A dosing unit of about 3 kg hangs on the right side of a laboratory machine. This part joins it to the machine and closes its rear. x runs outwards from the machine's side panel, y rearwards from the front of the unit's frame, z up from the unit's foot.

- The panel takes M4 screws at (y, z) = (-23, 15), (-14, 274), (118, 195) and (118, 274). Behind the first and below the others it has a large window, from y -14 to 138 and from below the foot up to z 180, with free room behind it.
- A bracket 1.5 mm thick lies on the panel up to y -16, from z 40 to 191. The case's corner is at y -32.
- The frame is 8 mm thick. Its edge faces the panel at x 1.5, with M3 threads at y 4, z 30 and 160.
- A cover slides on from outside. Inside it is free to x 82, from z 1 to 284, and it ends at y 148. Its M3 screws enter along x at y 137, z 25 and 260.
- A circuit board has M3 fixings at y 60 and 124, z 82 and 142.
- A cable crosses at y 108, z 45.
- 120 a year.

The unit needs an inner wall, a back and something for the cover's screws to grip. One strip of 1.5 mm DC01 steel with two bends gives all three. It is laser cut and powder coated.

The inner wall lies on the machine's side panel and reaches forward to y -30, because two of the panel's screws sit ahead of the frame. A notch 15 mm deep, from z 35 to 200, clears the bracket there. The weight is a light load: 30 N at about 43 mm from the panel, over screws 259 mm apart in height, pulls with 5 N.

The back is 82 mm wide and ends in an 18 mm lip along the cover's wall. Two press-in M3 nuts in the lip take the cover's screws from outside. The plate is 281 mm high, which leaves 1 mm to the cover at top and bottom.

Four 4.2 mm holes take press-in standoffs for the board, and a 20 mm hole takes the cable's grommet.

The part in CadQuery (millimetres):

```python
"""Doser plate. The machine's side panel lies at x -43 here, so each x is 43 less than above; y and z are as above."""

import cadquery as cq

W = 920
THIN, THICK = 1, 1.5  # the cover's sheet; this plate's. Each is bent at an inside radius of its thickness
WALL_Y = 230
M3_CLEAR = 3.4
M4_CLEAR = 4.5
CLINCH_M3 = 4.2
GROMMET_HOLE = 20
GUSSET_Z = (330, 485)
GUSSET_BACK = 246
JAMB_Y = 239
DRIVER_AT = (92, 112)
DRIVER_PITCH = (64, 60)
DOSER_WAY = (370, 335)
DOSER_AT, DOSER_HALF, DOSER_L, DOSER_H, FRAME_T = (503, 262, 290), 40, 148, 285, 8
DOSER_IN = W / 2 + THICK - DOSER_AT[0]  # inner face of the plate that it hangs by
DOSER_SCREWS = ((JAMB_Y, 305), (248, 564), (380, 485), (380, 564))
FRAME_SCREW_Z, HOOD_FIX_Z, HOOD_FIX_Y = (30, 160), (25, 260), DOSER_L - 11


def local(y, z):
    """A place on the machine's side panel, in the doser's frame."""
    return (y - DOSER_AT[1], z - DOSER_AT[2])


DOSER_FIX = [local(y, z) for y, z in DOSER_SCREWS]
FRAME_FIX = [(FRAME_T / 2, z) for z in FRAME_SCREW_Z]
LID_FIX = [(HOOD_FIX_Y, z) for z in HOOD_FIX_Z]

out, right, front = DOSER_IN - THICK, DOSER_HALF - THIN, WALL_Y + 2 - DOSER_AT[1]
bend = 2 * THICK  # outside radius
wall = cq.Workplane("YZ", origin=(out, 0, 0))
flange = cq.Workplane("YZ", origin=(right, 0, 0))

plate = (
    cq.Workplane("XY", origin=(0, 0, 2))
    .moveTo(right, HOOD_FIX_Y - 7)
    .lineTo(right, DOSER_L - bend)
    .tangentArcPoint((-bend, bend))
    .lineTo(out + bend, DOSER_L)
    .tangentArcPoint((-bend, -bend))
    .lineTo(out, front)
    .lineTo(out + THICK, front)
    .lineTo(out + THICK, DOSER_L - bend)
    .tangentArcPoint((THICK, THICK))
    .lineTo(right - bend, DOSER_L - THICK)
    .tangentArcPoint((THICK, -THICK))
    .lineTo(right - THICK, HOOD_FIX_Y - 7)
    .close()
    .extrude(DOSER_H - 4)
)

# clears the bracket on the panel
back, low = local(GUSSET_BACK + 1, GUSSET_Z[0] - 5)
plate = (
    plate.copyWorkplane(wall)
    .moveTo(front, low)
    .rect(back - front, GUSSET_Z[1] - GUSSET_Z[0] + 10, centered=False)
    .cutBlind(2 * THICK)
)

plate = plate.copyWorkplane(wall).pushPoints(DOSER_FIX).circle(M4_CLEAR / 2).cutBlind(2 * THICK)
plate = plate.copyWorkplane(wall).pushPoints([local(*DOSER_WAY)]).circle(GROMMET_HOLE / 2).cutBlind(2 * THICK)
plate = (
    plate.copyWorkplane(wall)
    .center(*DRIVER_AT)
    .rarray(*DRIVER_PITCH, 2, 2)
    .circle(CLINCH_M3 / 2)
    .cutBlind(2 * THICK)
)
plate = plate.copyWorkplane(wall).pushPoints(FRAME_FIX).circle(M3_CLEAR / 2).cutBlind(2 * THICK)
plate = plate.copyWorkplane(flange).pushPoints(LID_FIX).circle(CLINCH_M3 / 2).cutBlind(-2 * THICK)

result = plate
```
